A mechanic brushes greasy parts on a shelf just above the bath of a parts washer. Fluid must run back through it, and one hand should lift it out.

- Datum: the tank's left wall at shelf height, and the midline between front and rear walls, which are 476 mm apart. The tank's corners have a 48 mm radius.
- Supports, all at one height: ledges 16 mm wide on the left, front and rear walls, and a leg welded under the shelf, which lifts out with it, with a 22 x 40 mm top, 272 to 294 mm from the left wall on the midline.
- Each ledge has a tab, 20 x 1.2 mm and 7 mm high, 19 mm from its wall. The left one is on the midline, the others 231 mm from the left wall.
- Keep clear beyond 337 mm, where the lid's stay moves.
- Load: 200 N.
- Stream: 200 litres an hour.
- 8,000 a year.

The shelf has to carry 200 N, drain a steady stream and stay out of the stay's way. I draw it as a shallow tray from 1.21 mm DC01, then pierce it, weld on the leg and paint it.

It measures 310 x 472 mm with 48 mm corners, so it follows the tank with about 2 mm to spare at the walls. Its free edge ends 312 mm from the left wall, 25 mm short of the stay. A 14 mm upturned border stiffens the edges between the supports and keeps parts from rolling off. Its inside radius of 4 mm is over three sheet thicknesses, which suits the draw.

Forty-five holes of 6 mm drain the middle. Together they open 1,270 mm², so 56 cm³/s needs only 44 mm/s through them.

Three slots of 26 x 7 mm drop over the ledges' tabs. The 3 mm of play makes the shelf easy to put back but holds it clear of the stay. A 24 x 90 mm slot near the left edge takes the fingers of one hand.

The model, in CadQuery:

```python
"""Work shelf, border up.

Origin: the middle of its underside, on the midline and 157 mm from the tank's left wall; x runs right, y to the rear.
TRAY_X and RAIL_X are measured from the tank's middle, FLOOR_Z and TRAY_Z from the ground.
"""

from math import radians, tan
import cadquery as cq

THIN = 0.91
MID = 1.21
FLOOR_Z = 605
TANK_L = 706
TANK_W = 470
DRAFT = 1.5
SLOPE = tan(radians(DRAFT))
RAIL_X = -125
TAB_AT = 19
TAB_SLOT = (26, 7)
TRAY_L, TRAY_W, TRAY_R, TRAY_H, TRAY_X, TRAY_Z = 310, 472, 48, 14, -199, 762
TRAY_HOLE, TRAY_PITCH, TRAY_HOLES, GRIP, GRIP_X = 6, 30, (5, 9), (24, 90), 110
TRAY_BEND = 4
RAIL_OUT = SLOPE * (TRAY_Z - FLOOR_Z) - THIN
RAILS = [
    cq.Location((RAIL_X, -TANK_W / 2 - RAIL_OUT, 0), (0, 0, 1), 180),
    cq.Location((RAIL_X, TANK_W / 2 + RAIL_OUT, 0)),
    cq.Location((-TANK_L / 2 - RAIL_OUT, 0, 0), (0, 0, 1), 90),
]
TAB_SLOTS = [cq.Location((-TRAY_X, 0, 0)) * rail * cq.Location((0, -TAB_AT, 0)) for rail in RAILS]


def pan(length, width, height, corner, bend, t):
    """A drawn shape: the wall runs round a rounded rectangle and closes on a flat floor."""
    return (
        cq.Workplane("XY")
        .box(length, width, height, centered=(True, True, False))
        .edges("|Z")
        .fillet(corner)
        .faces("<Z")
        .edges()
        .fillet(bend + t)
        .faces(">Z")
        .shell(-t)
    )


tray = (
    pan(TRAY_L, TRAY_W, TRAY_H, TRAY_R, TRAY_BEND, MID)
    .rarray(TRAY_PITCH, TRAY_PITCH, *TRAY_HOLES)
    .circle(TRAY_HOLE / 2)
    .cutBlind(MID)
    .pushPoints([(-GRIP_X, 0)])
    .slot2D(GRIP[1], GRIP[0], 90)
    .cutBlind(MID)
)

tab = cq.Workplane("XY").box(*TAB_SLOT, TRAY_H).edges("|Z").fillet(1)
for slot in TAB_SLOTS:
    tray = tray.cut(cq.Workplane(obj=tab.val().moved(slot)))

result = tray
```
